- Throws the light from the back of two UV-C lamps out through a panel's window.
- Datum: the middle of the panel's back plate, on which it lies.
- Two lamps lie side by side, 60 apart, with their axes 24 above the reflector. They are 535 long.
- Their holders and clips stand on the reflector and are screwed through the back with M3, at x = -281, -266, -224 and 228 in both rows. An M4 earth stud stands at (-248, 0).
- Window: 506 × 160, about 49 mm in front of the datum.
- Room inside the panel: 620 × 236 × 46. An M20 cable socket stands 14 into it from the back, at x = -205 and y = 85 or -85.
- The back plate has air slots 2.5 wide along y = ±88.
- 254 nm light and lamp heat; no load beyond the lamps.
- 160 a year are needed.

At 254 nm most metals and paints absorb much of the light, while bright aluminium reflects it. The reflector is therefore a separate piece of polished 1050 sheet, 0.8 mm thick. The back plate carries it, so it needs no strength of its own.

A flat floor 112 mm wide lies under both lamps. On each side a flank rises at 45° to a depth of 28 mm and turns sideways light toward the window. The mouth is about 168 mm wide, slightly more than the window's 160. At 574 mm, it is longer than the lamps.

The sheet is cut and folded with its protective film on, at a 2 mm inside radius, so that the tools don't scratch it. The screws of holders and clips go through its 3.4 mm holes and clamp it to the back. A 4.5 mm hole clears the earth stud. Each flank has three slots of 20 × 3 mm, through which air passes between the lamps and the slots in the back plate: warm air out where the back lies uppermost, fresh air in where the window does.

CAD program (OpenSCAD, mm):

```openscad
// Reflector. The origin is the middle of the back plate's inner face; z points to the back, so the flanks and the window lie toward -z.

$fn = 96;

THIN = 2;
CLEAR = [[3, 3.4], [4, 4.5], [5, 5.5], [6, 6.6], [8, 9], [10, 11]];  // ISO 273 clearance holes
LAMP_PITCH = 60;
HOLDER_HOLES = [-14, 1];
WING_ROWS = [-LAMP_PITCH / 2, LAMP_PITCH / 2];
WING_SOCKET = -267;
WING_CLIPS = [-224, 228];
REFLECTOR_T = 0.8;
WING_EARTH = [-248, 0];
REFLECTOR = [56, 28];  // half its floor and its depth
REFLECTOR_SLOTS = [-210, 0, 210];  // the slots' places
REFLECTOR_SLOT = [20, 3, 18];  // their length, width and depth below the floor
REFLECTOR_LENGTH = 574;
eps = 0.1;

WING_HOLDER_SCREWS = [for (y = WING_ROWS, x = HOLDER_HOLES) [WING_SOCKET + x, y]];
WING_CLIP_SCREWS = [for (y = WING_ROWS, x = WING_CLIPS) [x, y]];

// One face of the bent sheet, from the right flank to the left, at a depth into the metal.
function sheet_face(depth) =
    let (
        outer = THIN + REFLECTOR_T,
        r = outer - depth,
        bend = REFLECTOR[0] - outer * tan(22.5),
        x = REFLECTOR[0] + REFLECTOR[1] - depth * sin(45),
        y = -REFLECTOR[1] - depth * sin(45),
        step = 360 / $fn
    )
    [
        [x, y],
        for (k = [0:12]) let (a = 45 + k * 45 / 12) [bend + r * cos(a), r * sin(a) - outer],
        for (k = [0:12]) let (a = 90 + k * 45 / 12) [-bend + r * cos(a), r * sin(a) - outer],
        [-x, y]
    ];

// The section of bent sheet.
module folded() {
    near = sheet_face(0);
    far = sheet_face(REFLECTOR_T);
    polygon(concat(near, [for (k = [len(far) - 1:-1:0]) far[k]]));
}

module slot(length, wide) {
    hull()
        for (s = [-1, 1])
            translate([s * (length - wide) / 2, 0])
                circle(d = wide);
}

module holes(spots, d) {
    for (p = spots)
        translate([p[0], p[1], -REFLECTOR_T - eps])
            cylinder(d = d, h = REFLECTOR_T + 2 * eps);
}

module reflector() {
    below = REFLECTOR_SLOT[2];
    difference() {
        rotate([90, 0, 90])
            linear_extrude(REFLECTOR_LENGTH, center = true)
                folded();
        holes(concat(WING_HOLDER_SCREWS, WING_CLIP_SCREWS), lookup(3, CLEAR));
        holes([WING_EARTH], lookup(4, CLEAR));
        for (s = [-1, 1], x = REFLECTOR_SLOTS)
            translate([x, s * (REFLECTOR[0] + below), -below])
                rotate([-45 * s, 0, 0])
                    linear_extrude(2, center = true)
                        slot(REFLECTOR_SLOT[0], REFLECTOR_SLOT[1]);
    }
}

reflector();
```
